This is the fixed half of a drone's arm hinge, 240 a year, outdoors. From the fold axis, x outward and z up: a tube of 38.1 mm bore ends at x = -26, with a 4 mm dowel 16 mm inside it; the moving half is 33.8 mm wide over its bushes and turns on two separate 10 mm stub pins, whose 34 mm heads are each held by three M3 on a 24 mm circle; its 8 mm wide horn meets an M5 stop screw at z = 24.5, and a sprung 6 mm lock pin at (-12, 23.75) slides 7.1 mm sideways out of that horn. Thrust puts 51 N·m on the stop, the arm must fold down by 85° or more until a collar lands about 22 mm below the axis, and three cables pass through the middle in a 22 mm seal.

The stop screw takes 51 N·m / 24.5 mm = 2.1 kN, and the pivots take the same back. Each 4 mm cheek then bears 1.03 kN on a 10 mm pin, 26 MPa. That and the threads in thin walls call for 7075, milled from solid and anodised.

The cheeks are 34 mm apart, which leaves 0.2 mm of side play. A 7 mm wall behind them holds the stop's thread and reaches 24 mm below the axis, so that the folded collar lands on it. The lock sits in an ear on one side only, with a barrel out to 30 mm for pin and spring. Its hole is reamed in one set-up with the pivot's bore, because the stop can't correct their distance.

The spigot is 37.7 mm by 32 mm, with 0.35 mm on diameter for glue. It is bored 22 mm for the cable seal and opened to 31.75 mm over its last 13 mm to save mass.

The model, in build123d:

```python
"""Fold fork."""

import math
from build123d import *

SIDES = (1, -1)
LEAD_IN = 0.6


def polar(r, angle, across=0):
    a = math.radians(angle)
    return r * math.cos(a) - across * math.sin(a), r * math.sin(a) + across * math.cos(a)


STUB_D = 41.275
STUB_WALL = 1.6
FORK_W, FORK_GAP, CHEEK_R, FORK_FACE, FORK_BACK, FORK_CHIN, FORK_CORNER_R = 42, 34, 17.5, -19, -26, -24, 6
EAR_Y, LOCK_AT, LOCK_EAR_R = 4.2, (-12, 23.75), 5.75
SPIGOT_L = 32
GLUE_GAP = 0.35
WIDE_BORE = 22
DOWEL_D = 4
DOWEL_IN = 16
FORK_HOLLOW = (31.75, 13)
PIVOT_D = 10
DISC_SCREW_R = 12
DISC_SCREWS = [polar(DISC_SCREW_R, a) for a in (60, 180, 300)]
LOCK_D = 6
LOCK_BORE_END = 28
LOCK_FACE = 30
STOP_Z = 24.5
LOCK_STEM_HOLE = 3.2


def on_face(origin, normal, x=None):
    """The place whose z axis is that normal."""
    normal = Vector(normal).normalized()
    x = x or ((1, 0, 0) if abs(normal.Z) > 0.99 else Vector(0, 0, 1).cross(normal))
    return Plane(origin, x_dir=x, z_dir=normal).location


def rod(d, z0, z1, mode=Mode.ADD, at=None):
    """A cylinder along z, at each of those places."""
    with Locations(*[place * Pos(0, 0, (z0 + z1) / 2) for place in at or [Pos()]]):
        Cylinder(d / 2, abs(z1 - z0), mode=mode)


def block(x, y, z, mode=Mode.ADD, r=0):
    """A block between those limits, with upright edges of radius r."""
    with BuildSketch(Plane.XY.offset(min(z))) as plan:
        with Locations((sum(x) / 2, sum(y) / 2)):
            size = abs(x[1] - x[0]), abs(y[1] - y[0])
            RectangleRounded(*size, r) if r else Rectangle(*size)
    extrude(plan.sketch, abs(z[1] - z[0]), mode=mode)


def both(size):
    return -size / 2, size / 2


def drill(places, d, depth, above=0):
    """Holes that go in at those places, against their z."""
    rod(d, -depth, above, Mode.SUBTRACT, places)


def rounded_wire(points, radii, plane=Plane.XY):
    """A closed outline through the corners, each rounded by its radius."""
    points, ends, edges = [Vector(p) for p in points], [], []
    radii = radii if isinstance(radii, (tuple, list)) else [radii] * len(points)
    for a, b, c, r in zip(points[-1:] + points, points, points[1:] + points[:1], radii):
        u, v = (a - b).normalized(), (c - b).normalized()
        half = math.radians(u.get_angle(v)) / 2
        ends.append((b + u * (r / math.tan(half)), b + (u + v).normalized() * (r / math.sin(half) - r), b + v * (r / math.tan(half))) if r else (b, None, b))
    for here, there in zip(ends, ends[1:] + ends[:1]):
        if here[1] is not None:
            edges.append(Edge.make_three_point_arc(*here))
        if (there[0] - here[2]).length > 1e-6:
            edges.append(Edge.make_line(here[2], there[0]))
    return Wire([plane * e for e in edges])


def outline(points, radii=0, plane=Plane.XY):
    return Face(rounded_wire(points, radii, plane))


FORK_SPIGOT_D = STUB_D - 2 * STUB_WALL - GLUE_GAP
ALONG_X = Rot(0, 90, 0)


def side_place(side, y, at=(0, 0)):
    """On a face of the fold at that distance from its middle, looking out."""
    return on_face((at[0], side * y, at[1]), (0, side, 0), (1, 0, 0))


def spigot(d, shoulder, way):
    """Along x, with a lead-in."""
    rod(d, shoulder, shoulder + way * (SPIGOT_L - LEAD_IN), at=[ALONG_X])
    with Locations(on_face((shoulder + way * (SPIGOT_L - LEAD_IN / 2), 0, 0), (way, 0, 0))):
        Cone(d / 2, d / 2 - LEAD_IN, LEAD_IN)


def pin_place(x, d, turn=0):
    """Where a dowel enters a tube of that diameter from above."""
    return Rot(turn, 0, 0) * Pos(x, 0, d / 2)


def disc_screw_places(side, y):
    return [side_place(side, y, at) for at in DISC_SCREWS]


STOP_SEAT = on_face((FORK_BACK, 0, STOP_Z), (-1, 0, 0))

half, ear_top = FORK_W / 2, LOCK_AT[1] + LOCK_EAR_R
nose = LOCK_AT[0] + LOCK_EAR_R
with BuildPart() as fork:
    with BuildSketch(Plane.XZ):  # cheeks
        Circle(CHEEK_R)
        add(outline([(FORK_FACE, -CHEEK_R), (0, -CHEEK_R), (0, CHEEK_R), (FORK_FACE, CHEEK_R)]))
    extrude(amount=half, both=True)
    ear = [(FORK_FACE, CHEEK_R - 1), (nose + 4, CHEEK_R - 1), (nose + 4, CHEEK_R), (nose, CHEEK_R), (nose, ear_top), (FORK_FACE, ear_top)]
    extrude(outline(ear, (0, 0, 0, 3.3, LOCK_EAR_R, 0), Plane.XZ.offset(-EAR_Y)), half - EAR_Y, dir=(0, 1, 0))
    block((FORK_FACE, 40), both(FORK_GAP), (-30, CHEEK_R + 0.5), Mode.SUBTRACT, FORK_CORNER_R)
    head = [(8, FORK_CHIN), (15, -CHEEK_R), (half, -CHEEK_R), (half, ear_top), (-7, ear_top), (-7, half), (-15, CHEEK_R), (-half, CHEEK_R), (-half, -CHEEK_R), (-15, -CHEEK_R), (-8, FORK_CHIN)]
    extrude(outline(head, (3, 6, 0, 0, 2, 6, 6, 0, 0, 6, 3), Plane.YZ.offset(FORK_BACK)), FORK_FACE - FORK_BACK, dir=(1, 0, 0))
    rod(2 * LOCK_EAR_R - 0.5, half, LOCK_FACE, at=[side_place(1, 0, LOCK_AT)])  # barrel of the lock
    spigot(FORK_SPIGOT_D, FORK_BACK, -1)
    rod(WIDE_BORE, FORK_BACK - SPIGOT_L, FORK_FACE + 4, Mode.SUBTRACT, [ALONG_X])
    drill([on_face((FORK_BACK - SPIGOT_L, 0, 0), (-1, 0, 0))], *FORK_HOLLOW)
    drill([side_place(1, half)], PIVOT_D, FORK_W)
    drill([p for side in SIDES for p in disc_screw_places(side, half)], 3, half - FORK_GAP / 2 + 1)
    drill([side_place(-1, -EAR_Y, LOCK_AT)], LOCK_D, LOCK_BORE_END - EAR_Y)
    drill([side_place(1, LOCK_FACE, LOCK_AT)], LOCK_STEM_HOLE, 3)
    drill([STOP_SEAT], 5, FORK_FACE - FORK_BACK)
    drill([pin_place(FORK_BACK - DOWEL_IN, FORK_SPIGOT_D)], DOWEL_D, 9)

result = fork.part
```
